Where a robot's arm meets its body, the arm's inner side plate, 6 mm thick, ends on the front of a 10 mm cross wall. Behind the wall this piece takes over the side plate's share of the bending, about 15 kN m, and leads it into the body. In x from the robot's back and z from the floor, the wall's rear face is at x = 475, a 12 mm seat plate has its top at z = 422, and the deck's underside is at z = 875. A traction motor stands in the same plane: it reaches x = 370 and ends at z = 810. It must lift out for service after the deck is welded on, downward with its wheel unit. Eighty a year.

If nothing stood behind the wall, the side plate would bend the 10 mm wall locally. The rib therefore lies in line with the side plate and has the same 6 mm thickness. It is laser-cut S355, welded to wall, seat and deck.

The motor decides the outline. Most of the rib is 83 mm deep, from x = 475 to 392, which leaves 22 mm to the motor. Above the motor there is room, so the rib widens on a slope and runs to x = 300 under the deck. That gives a 175 mm weld where the arm's top plate pushes. A 30 mm radius eases the corner where the slope begins.

The part in CadQuery (millimetres):

```python
"""Root rib. Backs the inner side behind the wall, from the seat up to the deck.

Drawn lying flat: x runs from the robot's back, y is the height above the floor, and the thickness is centred on z = 0.
"""

import cadquery as cq

SIDE_T = 6
SKIN_T = 5
DECK_Z = 880
SEAT_Z = 410
SEAT_T = 12
ROOT_RIB_X = (300, 392)
WALL_X = 475
FRAME_TOP = DECK_Z - SKIN_T

tip, edge = ROOT_RIB_X

result = (
    cq.Workplane("XY")
    .polyline([
        (WALL_X, SEAT_Z + SEAT_T),
        (WALL_X, FRAME_TOP),
        (tip, FRAME_TOP),
        (tip, FRAME_TOP - 10),
        (edge, FRAME_TOP - 50),
        (edge, SEAT_Z + SEAT_T),
    ])
    .close()
    .extrude(SIDE_T / 2, both=True)
    .edges("|Z")
    .edges(cq.selectors.NearestToPointSelector((edge, FRAME_TOP - 50, 0)))
    .fillet(30)
)
```
